- Carries current from a breaker's flat conductor to the fixed contact of a vacuum interrupter, and is that end's mechanical support.
- Datum: the conductor's face, z = 0, positive into the tube.
- Conductor: four M8 bolts on a 44 mm circle, entering 15 mm, 15 Nm each.
- Steel cap: underside at z = 3 mm, hole Ø60.2, to be brazed vacuum-tight.
- End shield: surrounds this part up to z = 24.2, Ø61.1 at its narrowest; it mustn't touch.
- Contact cup: seat at z = 67 mm, with a central hole Ø12 × 5 mm deep.
- Current: 1,250 A continuously, 25 kA for 4 s.
- Force: 2,300 N along the axis.
- The bolt holes must not open into the vacuum. Brazing is near 780 °C.
- Yearly need: 20,000.

Current and vacuum together call for oxygen-free copper. The part goes from Ø66 to Ø24, so it is forged near to shape and then turned, which saves much of the copper that bar would lose as chips.

The Ø66 flange is 3 mm thick and gives the cap a brazing shoulder 2.9 mm wide. Above it a Ø60 plug rises to z = 25. That depth is for the bolts: the M8 threads are 19 mm deep, 4 mm more than the bolts enter, and their drill points end at 22.2 mm, 2.8 mm short of the vacuum. The plug also clears the end shield by 0.5 mm.

The neck is Ø24, or 452 mm². It carries 2.8 A/mm² and 2,300/452 = 5 MPa. A 3 mm radius joins it to the plug.

A Ø11.9 spigot, 4.9 mm long, centres the cup and ends 0.1 mm short of the hole's depth, so the cup seats on the neck. The terminal is silver-plated after sealing.

The model, in CadQuery:

```python
"""Fixed stem."""

from math import radians, tan
import cadquery as cq

EDGE = 0.5  # chamfer on turned edges
BRAZE_PLAY = 0.1
BOLT_THREAD = dict(d=8, pitch=1.25, depth=19, drill=6.8, drilled=21)  # ISO 261 M8 for the fixed conductor
BOLTS, BOLT_CIRCLE, DRILL_POINT = 4, 44, 140
SPIGOT_D = 12
SPIGOT_L = 4.9
NECK_D, NECK_R = 24, 3
TERMINAL_D, TERMINAL_H, PLUG_D, PLUG_TOP = 66, 3, 60, 25  # the plug passes through the fixed cap
CUP_H = 19
DISC_T = 4
Z_CONTACT = 90
Z_FIXED_CUP = Z_CONTACT - DISC_T - CUP_H


def drill_depth(thread):
    return thread["drilled"] + thread["drill"] / 2 / tan(radians(DRILL_POINT / 2))


def tapped_hole(thread):
    """The room of a blind, countersunk thread, from z = 0 up."""
    r, core, depth = thread["d"] / 2, thread["drill"] / 2, thread["depth"]
    return (
        cq.Workplane("XZ")
        .polyline([(0, 0), (0, drill_depth(thread)), (core, thread["drilled"]), (core, depth), (r, depth),
                   (r, EDGE), (r + EDGE, 0)])
        .close()
        .revolve(360, (0, 0), (0, 1))
    )


spigot_r, top = (SPIGOT_D - BRAZE_PLAY) / 2, Z_FIXED_CUP + SPIGOT_L
bolt_hole = tapped_hole(BOLT_THREAD).val()
bolt_holes = (
    cq.Workplane("XY")
    .polarArray(BOLT_CIRCLE / 2, 0, 360, BOLTS)
    .eachpoint(lambda loc: bolt_hole.moved(loc))
)
stem = (
    cq.Workplane("XZ")
    .moveTo(0, 0)
    .lineTo(TERMINAL_D / 2 - EDGE, 0)
    .lineTo(TERMINAL_D / 2, EDGE)
    .lineTo(TERMINAL_D / 2, TERMINAL_H)
    .lineTo(PLUG_D / 2, TERMINAL_H)
    .lineTo(PLUG_D / 2, PLUG_TOP - NECK_R)
    .tangentArcPoint((PLUG_D / 2 - NECK_R, PLUG_TOP), relative=False)
    .lineTo(NECK_D / 2 + NECK_R, PLUG_TOP)
    .tangentArcPoint((NECK_D / 2, PLUG_TOP + NECK_R), relative=False)
    .lineTo(NECK_D / 2, Z_FIXED_CUP)
    .lineTo(spigot_r, Z_FIXED_CUP)
    .lineTo(spigot_r, top - EDGE)
    .lineTo(spigot_r - EDGE, top)
    .lineTo(0, top)
    .close()
    .revolve(360, (0, 0), (0, 1))
    .cut(bolt_holes)
)

result = stem
```
